We need the upper half of a telescopic lower leg for a walking exoskeleton, 200 a year.

Heights are from the knee's axis, negative downward. Your top fits a pocket in the knee crank, 20 mm wide fore and aft, 14 deep, with its floor 8 from your axis, and open to the inboard side, from −21 down. Two M5 screws hold it from outboard at −33 and −50. The crank's rim ends 58.5 from the axis.

A 20 mm steel bar slides in from below. Its top moves between −102 and −202, and it needs 60 mm of overlap. A clamp collar with a 25 mm bore sits at −225 to −262 and must squeeze you onto the bar; its 6 mm key screw passes you at −253.5, in front, and a 4 mm peg at −235. A shin arm clamps on 25 mm from −104 to −146, located by a 4 mm peg behind, at −106. A cord's 15 mm anchor seats inside, above −100, and its lead leaves to the rear.

Loads at every step: up to 83 N m fore and aft and 72 N m sideways.

The bar and the two clamps call for a true round tube, and the crank for a flat-sided end, so I turn 7075 bar and mill a tang on it.

The tube is 25 mm outside, ground for the clamps, with a 20 mm reamed bore. It ends at −262, which keeps 60 mm of bar inside at full length. There it is slit for 45 mm, so that the collar can close it.

The tang is 19.9 mm wide and 16 thick. Its weak places are the root and the lower screw hole. At the root, 83 N m on 1,050 mm³ and 72 on 850 add up to about 165 MPa at a corner. Across the hole only 1,040 and 635 mm³ are left, which makes up to 193 MPa, and the thread is a notch besides. That is safe once but comes back at every step, so the root lies at −63, clear of the crank's rim, with a 3 mm radius, and 13 mm of solid metal follows before the bore. It still needs a fatigue test, screwed into its crank so that the hole is loaded too.

A narrower 15 mm bore above the main one seats the cord's anchor, and an 8 mm hole at −85 lets its lead out.

CAD program (FreeCAD, mm):

```python
"""Shank tube. Along Z, with the knee at the origin. Its end is slit, for the collar to close it on the bar."""

import FreeCAD as App
import Part
from FreeCAD import Vector

TIGHT = 0.02  # by which a reamed or bored seat is smaller than its pin or bearing
KEY_WIDTH = 4.1
SLIT = 1.6
SHANK_TUBE_D = 25
SHANK_TOP, SHANK_BOTTOM, SHANK_BORE_END, SHANK_SLIT = -63, -262, -76, 45
LEAD_HOLE = 8
LEAD_IN = -85
CORD_TOP = -100
CORD_SEAT = 15
TANG_TOP, TANG_HALF, TANG_THICK, TANG_ROOT_R, TANG_SCREWS = -25, 10, 16, 3, (-33, -50)  # the tang carries the knee's torque and the stance moment
COLLAR_DOWN = 17
COLLAR_KEY = -8.5
COLLAR_PEG = 10
COLLAR_Y = SHANK_BOTTOM + COLLAR_DOWN
ARM_TOP = -104
ARM_PEG = 4

X, Y, Z = Vector(1, 0, 0), Vector(0, 1, 0), Vector(0, 0, 1)


def holes(places, way, d, depth):
    """Plain holes that go in along way."""
    return [Part.makeCylinder(d / 2, depth, Vector(*p), way) for p in places]


SHANK_TUBE = [(10.4, SHANK_BOTTOM), (12, SHANK_BOTTOM), (12.48, SHANK_BOTTOM + 0.5), (12.48, TANG_TOP), (0, TANG_TOP), (0, SHANK_BORE_END),
              (CORD_SEAT / 2, SHANK_BORE_END), (CORD_SEAT / 2, CORD_TOP + 1.35), (9.75, CORD_TOP), (10, CORD_TOP), (10, SHANK_BOTTOM + 0.4)]
TANG_FLANKS = (TANG_HALF - 0.06, TANG_THICK / 2)

profile = Part.makePolygon([Vector(r, 0, z) for r, z in SHANK_TUBE + SHANK_TUBE[:1]])
tube = Part.Face(profile).revolve(Vector(0, 0, 0), Z, 360)

for flank, angles in zip(TANG_FLANKS, ((0, 180), (90, 270))):
    pocket = Part.makeBox(20 - flank, 40, -SHANK_TOP, Vector(flank, -20, SHANK_TOP))
    root = [e for e in pocket.Edges
            if abs(e.CenterOfMass.x - flank) < 1e-6 and abs(e.CenterOfMass.z - SHANK_TOP) < 1e-6]
    pocket = pocket.makeFillet(TANG_ROOT_R, root)
    for angle in angles:
        tube = tube.cut(pocket.rotated(Vector(0, 0, 0), Z, angle))

cuts = holes([(0, -TANG_THICK / 2, z) for z in TANG_SCREWS], Y, 5, TANG_THICK)
cuts += holes([(-SHANK_TUBE_D / 2, 0, LEAD_IN)], X, LEAD_HOLE, SHANK_TUBE_D / 2)
cuts += holes([(-SHANK_TUBE_D / 2, 0, ARM_TOP - ARM_PEG / 2)], X, ARM_PEG - TIGHT, SHANK_TUBE_D / 2)
cuts += holes([(SHANK_TUBE_D / 2, 0, COLLAR_Y + COLLAR_PEG)], -X, KEY_WIDTH, SHANK_TUBE_D / 2)
cuts += holes([(SHANK_TUBE_D / 2, 0, COLLAR_Y + COLLAR_KEY)], -X, 6.1, SHANK_TUBE_D / 2)
cuts.append(Part.makeBox(SLIT, 40, SHANK_SLIT, Vector(-SLIT / 2, -20, SHANK_BOTTOM)))
for c in cuts:
    tube = tube.cut(c)

result = tube.removeSplitter()
Part.show(result)
```
